Two 24 V terminal posts need a home on a gear motor, where crocodile clips can bite them. The part must insulate them from the metal gearbox. Three a year, indoor use.

Axial zero is the gearbox's front face. Behind it is a round nose, 34 mm in diameter and 18 mm long, ending at a larger shoulder. A mounting plate, 40 mm wide and 2 mm thick, is bolted on the front face and reaches down past the nose. No other screws may go into the nose.

The posts stand upright on a level seat 25 mm above the shaft axis, 9 mm either side of it and 10 mm behind the front face. Each has an M3 stud 5 mm long, for a knurled threaded insert 6 mm long, which is set with heat in a 4 mm hole. Clips tug sideways, so the part mustn't rotate. The floor is 30 mm below the axis.

The collar slips over the nose and is trapped between the shoulder and the mounting plate, so it needs no screws. Its bore is 34.4 mm, and it has 0.2 mm of end play at each face.

Two 3 mm ears reach forward past the plate's edges, 40.4 mm apart. They stop the collar turning when a clip is pulled.

PETG insulates and takes heat-set inserts, and printing suits three a year. It prints on its back with the ears up, so the bore and ears need no support.

The ring is 41 mm outside, with a 3.3 mm wall. At the top it rises to a flat 30 mm wide for the posts. The insert holes are 7.6 mm deep, which leaves room for displaced plastic below the 6 mm insert and about 1.5 mm of wall to the metal nose.

CAD program (CadQuery, mm):

```python
"""Terminal collar. It lies captive on the gearbox's nose, behind the mounting plate; its ears straddle the plate and keep it from turning.
z runs forward along the shaft, 0 at the gearbox's front face; y is up."""

import cadquery as cq

NOSE_D = 34
NOSE_L = 18
SHEET_T = 2
PLATE_W = 40
COLLAR_PLAY, COLLAR_OD, COLLAR_FRONT, COLLAR_TOP, COLLAR_TOP_W, EAR_W, EAR_H = 0.2, 41, -3, 25, 30, 3, 14
COLLAR_Z = COLLAR_PLAY - NOSE_L
POST_PITCH = 18
POST_Z = -10
INSERT_D = 4
INSERT_HOLE = 7.6
POST_SEATS = [(x, 0) for x in (POST_PITCH / 2, -POST_PITCH / 2)]

between_ears = PLATE_W + 2 * COLLAR_PLAY
top = cq.Workplane("XY", origin=(0, 0, COLLAR_Z)).box(
    COLLAR_TOP_W, COLLAR_TOP, COLLAR_FRONT - COLLAR_Z, centered=(True, False, False)
)
ears = (
    cq.Workplane("XY", origin=(0, -EAR_H, COLLAR_Z))
    .box(between_ears + 2 * EAR_W, EAR_H, SHEET_T - COLLAR_Z, centered=(True, False, False))
    .edges("|Z")
    .fillet(1)
)
plate_slot = cq.Workplane("XY", origin=(0, 0, -COLLAR_PLAY)).box(
    between_ears, COLLAR_OD, 2 * SHEET_T, centered=(True, True, False)
)
bore = cq.Workplane("XY").circle(NOSE_D / 2 + COLLAR_PLAY).extrude(-NOSE_L)
inserts = (
    cq.Workplane("XZ", origin=(0, COLLAR_TOP, POST_Z))
    .pushPoints(POST_SEATS)
    .circle(INSERT_D / 2)
    .extrude(INSERT_HOLE)
)

collar = (
    cq.Workplane("XY", origin=(0, 0, COLLAR_Z))
    .circle(COLLAR_OD / 2)
    .extrude(COLLAR_FRONT - COLLAR_Z)
    .union(top)
    .edges("|Z")
    .filter(lambda e: e.Center().y > 1)
    .fillet(1)
    .union(ears)
    .cut(plate_slot)
    .cut(bore)
)
# the bore's rear edge
collar = (
    collar.faces("<Z")
    .edges("%CIRCLE")
    .filter(lambda e: abs(e.radius() - (NOSE_D / 2 + COLLAR_PLAY)) < 0.01)
    .chamfer(0.4)
    .cut(inserts)
)

result = collar
```
